A prosthetic knee ends its swing against the shin at full extension and at full flexion. Each stop needs a cushion between two aluminium faces, and the same piece should serve both.

- Space between the faces when the knee is at its stop: 2 mm.
- Area that the faces share: 35 mm long, 7.4 mm deep.
- Force: 2.2 kN when the motor drives into the stop at its peak; 5.8 kN when a heavy wearer stands on the toe.
- Thousands of light touches a day, in the open, with rain and sweat.
- The seats can take locating holes up to 2 mm deep.
- It must not creep out sideways.
- Needed: 400 a year.

The pad has to quieten a touch at every step and still carry 5.8 kN. Soft rubber would squeeze out of a 2 mm gap, so I choose polyurethane of 95 Shore A.

It fills nearly all of the shared area: 35 × 7.2 mm, 2 mm thick. That gives about 9 MPa when the motor drives into it, and 23 MPa under the toe load. How it keeps its thickness at the higher figure is to be tested.

Three pegs on the back, 2.9 mm across and 12 mm apart, drop into 3 mm holes and take the sideways push, while adhesive keeps the pad down. The pegs are 1.6 mm long and stay short of the holes' floors, so the pad lies flat. With pegs on one side only, it moulds in a plain two-plate tool.

CAD program (CadQuery, mm):

```python
"""Stop pad."""

import cadquery as cq

STOP_T = 2
STOP_PAD = (35, 7.2)
STOP_PEGS, STOP_PEG_D, STOP_PEG_DEPTH = [(-12, 0), (0, 0), (12, 0)], 3, 1.8  # each pad is pegged and bonded to its frame

pad = (
    cq.Workplane("XY")
    .rect(*STOP_PAD)
    .extrude(STOP_T)
    .edges("|Z")
    .fillet(1)
)
pegs = (
    cq.Workplane("XY", origin=(0, 0, 0.2 - STOP_PEG_DEPTH))
    .pushPoints(STOP_PEGS)
    .circle((STOP_PEG_D - 0.1) / 2)
    .extrude(STOP_PEG_DEPTH - 0.2)
)

result = pad.union(pegs)
```
